- Two of these stand on a turret's floor and carry a mist cannon's tilt axis, one on each side.
- Datum: floor top, directly below the axis.
- Axis: 51 mm up. A 10 mm pin turns through 35° in a flanged plastic bush, 12 outside and 10 long.
- Floor: a 4 mm dowel stands 6 mm out of it at the datum; holes for M5 screws from below lie 12 mm before and behind.
- Sideways, the floor's dowel is 56.5 mm from the turret's centre, and the cannon's frame swings past at 63 mm.
- Load on each: 280 N fore and aft with 130 N upward, when someone leans on the cannon's outlet.
- Wet with disinfectant.
- 300 a year.

The bush is 10 mm long, so a 10 mm plate gives it a full seat and still stands 1.5 mm clear of the swinging frame, room for the bush's 1 mm flange. In 6061 the same plate is thick enough to take M5 threads in its edge, so the pedestal needs no foot or weld. It is laser-cut with 1 mm to spare at the foot, milled square there and black anodised. A laser-cut edge 0.2 mm out of square over the plate's 10 mm would lean the axis 1 mm sideways, and only 0.5 mm is left between flange and frame.

The outline is a 30 mm round head over a foot 44 mm wide. Leaning on the cannon tips it: 280 N × 51 mm = 14,300 N·mm, which is only 4 MPa at the foot. The width is there for the screws, which hold better the farther the tipping edge lies from them.

Screws alone would let the two axes wander apart, so a reamed hole 8 mm deep takes the dowel and sets the position. The threads are 14 mm deep. The bush seat is reamed with a 0.5 mm lead-in.

CAD program (FreeCAD, mm):

```python
"""Tilt pedestal. The origin lies on the tilt axis, midway through the plate; y is up, and the floor is at y = -51."""

import FreeCAD as App
import Part
from FreeCAD import Vector

PITCH = {3: 0.5, 4: 0.7, 5: 0.8, 6: 1, 8: 1.25, 10: 1.5, 12: 1.75}  # ISO metric coarse
LEAD_IN = 0.5  # chamfer at the mouth of a close bore
DOWEL_D = 4
DOWEL_SLIP = 0.02
PLATE_T = 10
FLOOR_Z = 506
FLOOR_T = 8
FLOOR_TOP = FLOOR_Z + FLOOR_T
TILT_Z = 565
TILT_PIN_D = 10
PEDESTAL_W = 44
PEDESTAL_SCREWS = (-12, 12)


def level(z):
    """A plane for (x, y)."""
    return App.Placement(Vector(0, 0, z), App.Rotation())


def side(y):
    """A plane for (x, z), facing -y."""
    return App.Placement(Vector(0, y, 0), App.Rotation(Vector(1, 0, 0), 90))


def holes(shape, plane, spots, d, depth):
    """Cuts round holes from the plane, against its normal."""
    for x, y in spots:
        hole = Part.makeCylinder(d / 2, depth, Vector(x, y, -depth))
        shape = shape.cut(hole.transformed(plane.toMatrix()))
    return shape


def tapped(shape, plane, spots, d, depth):
    """Blind threads, with the core drilled three pitches deeper."""
    shape = holes(shape, plane, spots, d, depth)
    return holes(shape, plane, spots, round(d - PITCH[d], 1), depth + 3 * PITCH[d])


def close_bores(shape, plane, spots, d, depth):
    """Reamed holes with a lead-in at the plane."""
    shape = holes(shape, plane, spots, d, depth)
    for x, y in spots:
        cone = Part.makeCone(d / 2 - LEAD_IN, d / 2 + LEAD_IN, 2 * LEAD_IN, Vector(x, y, -2 * LEAD_IN))
        shape = shape.cut(cone.transformed(plane.toMatrix()))
    return shape


DOWEL_SEAT = 8

rise = TILT_Z - FLOOR_TOP
top = Part.Arc(Vector(15, 0, 0), Vector(0, 15, 0), Vector(-15, 0, 0)).toShape()
legs = Part.makePolygon([
    Vector(-15, 0, 0),
    Vector(-PEDESTAL_W / 2, -rise, 0),
    Vector(PEDESTAL_W / 2, -rise, 0),
    Vector(15, 0, 0),
])
profile = Part.Face(Part.Wire([top] + legs.Edges))
profile.translate(Vector(0, 0, -PLATE_T / 2))
pedestal = profile.extrude(Vector(0, 0, PLATE_T))
pedestal = close_bores(pedestal, level(PLATE_T / 2), [(0, 0)], TILT_PIN_D + 2, PLATE_T)
pedestal = close_bores(pedestal, side(-rise), [(0, 0)], DOWEL_D + DOWEL_SLIP, DOWEL_SEAT)
pedestal = tapped(pedestal, side(-rise), [(x, 0) for x in PEDESTAL_SCREWS], 5, 14)

result = pedestal
Part.show(result)
```
